Two driven wheels of a floor toy sit in a round unit that swivels. This part closes the unit from below and holds the axle in. Heights are from the ground; x and y from the swivel's axis.
- Upper half: meets this part at 12 mm, the axle's height; outside radius 17.5 mm. Two 4.8 mm bosses at x = ±10.5 mm reach 1 mm lower and take 2.2 mm screws from below.
- Axle: along y, 2 mm thick at its ends, which reach y = ±11.9 mm. Bearings belong outside the wheels.
- Wheels: 24 mm across, 4 mm wide, at y = ±7.7 mm; hubs end at y = ±10 mm.
- A fixed sleeve of 18.3 mm radius surrounds the unit.
- Load: the toy's weight goes into the upper half; the gears press the axle down with 4 N at stall.
- At least 2 mm above the floor.
- Hair about; 100,000 yearly.

The steel axle turns directly in this part, so acetal saves separate bearings. Parting the unit at the axle's height makes each bearing two open half rounds. The axle is simply laid in, and neither half needs a side core.

The half bearings, 2.15 mm across, sit in two cheeks just outside the wheels, 1.5 mm thick at the foot and 1.3 mm at the bearings. The cheeks' inner faces also hold the hubs, with nearly 0.2 mm to spare on each side.

The rest is a shallow cup with a 1.5 mm floor, 2.7 mm above the ground. It shields the gears from hair, and only two slots let the wheels through, with 0.4 mm beside each tyre and at least 1 mm before and behind it. The tyres can still carry some hair in there; with the two screws out, the unit opens for cleaning.

The screw heads seat deep in wells, 9.4 mm up, so nothing scrapes the floor. Above each well a recess 1 mm deep fits round the upper half's boss and lines up the two halves of the bearings.

The part in CadQuery (millimetres):

```python
"""Carrier cover."""

import math
import cadquery as cq

RIB = 1.5
DRAFT = 0.75
LEAD = 0.3
PLAY, GAP = 0.2, 0.3  # on the diameter round the upper half's boss, and from a cheek's outer face at its foot out to the axle's end
HEAD_D = 4.2
CLEAR_D = 2.4
BOSS_D = 4.8
SHAFT_D = 2
WHEEL_D = 24
WHEEL_Y = 7.7
CARRIER_R, CARRIER_Z, CARRIER_SCREW_X, CHEEK_Y = 17.5, 2.7, 10.5, 10.1
JOURNAL_PLAY = 0.15
AXLE_Z, AXLE_L = WHEEL_D / 2, 2 * (CHEEK_Y + RIB + GAP)


def slant(height):
    return abs(height) * math.tan(math.radians(DRAFT))


def turned(*points):
    """A solid of revolution about z through (r, z) points."""
    return cq.Workplane("XZ").polyline(points).close().revolve(360, (0, 0, 0), (0, 1, 0))


def boss(d, root, tip):
    """A drafted boss or pin, d across at its tip."""
    return turned((0, root), (d / 2 + slant(tip - root), root), (d / 2, tip), (0, tip))


def bore(d, mouth, end, drafted=False):
    """A cored hole, d across at its end, with a lead-in at its mouth."""
    way, r = math.copysign(1, end - mouth), d / 2 + slant(end - mouth) * drafted
    return turned((0, mouth), (r + LEAD, mouth), (r, mouth + way * LEAD), (d / 2, end), (0, end))


def wheel_slots(z):
    """Slots that pass the wheels, cut down through the floor from a height."""
    length = 2 * math.sqrt((WHEEL_D / 2) ** 2 - (z - AXLE_Z) ** 2) + 2
    return (
        cq.Workplane("XY", origin=(0, 0, z))
        .pushPoints([(0, -WHEEL_Y), (0, WHEEL_Y)])
        .rect(length, 2 * (CHEEK_Y - WHEEL_Y))
        .extrude(-RIB)
        .edges("|Z")
        .fillet(1)
    )


def carrier_half(far):
    """A cup from the axle's height down to far, with slots for the wheels and, outside them, two cheeks that hold half the axle's bearings."""
    inner, lean = far + RIB, slant(far - AXLE_Z)
    outside = turned((0, AXLE_Z), (CARRIER_R, AXLE_Z), (CARRIER_R - lean, far), (0, far)).edges("<Z").fillet(2)
    inside = (
        turned((0, AXLE_Z), (CARRIER_R - RIB, AXLE_Z), (CARRIER_R - RIB - lean, inner), (0, inner))
        .edges("<Z")
        .fillet(0.5)
    )
    cheek_y = CHEEK_Y + RIB / 2
    cheeks = (
        cq.Workplane("XY", origin=(0, 0, inner))
        .pushPoints([(0, -cheek_y), (0, cheek_y)])
        .rect(11, RIB)
        .extrude(AXLE_Z - inner, taper=DRAFT)
    )
    axle = (
        cq.Workplane("XZ", origin=(0, 0, AXLE_Z))
        .circle((SHAFT_D + JOURNAL_PLAY) / 2)
        .extrude(AXLE_L / 2, both=True)
    )
    return outside.cut(inside).union(cheeks).cut(wheel_slots(inner)).cut(axle)


CARRIER_SCREW_Z = AXLE_Z - 2.6

cover = carrier_half(CARRIER_Z)
for x in (CARRIER_SCREW_X, -CARRIER_SCREW_X):
    cover = (
        cover.union(boss(HEAD_D + 3.4, CARRIER_Z + RIB, AXLE_Z).translate((x, 0, 0)))
        .cut(bore(HEAD_D + 0.5, CARRIER_Z, CARRIER_SCREW_Z, drafted=True).translate((x, 0, 0)))
        .cut(bore(BOSS_D + PLAY, AXLE_Z, AXLE_Z - 1).translate((x, 0, 0)))
        .cut(cq.Workplane("XY").center(x, 0).circle(CLEAR_D / 2).extrude(AXLE_Z))
    )

result = cover
```
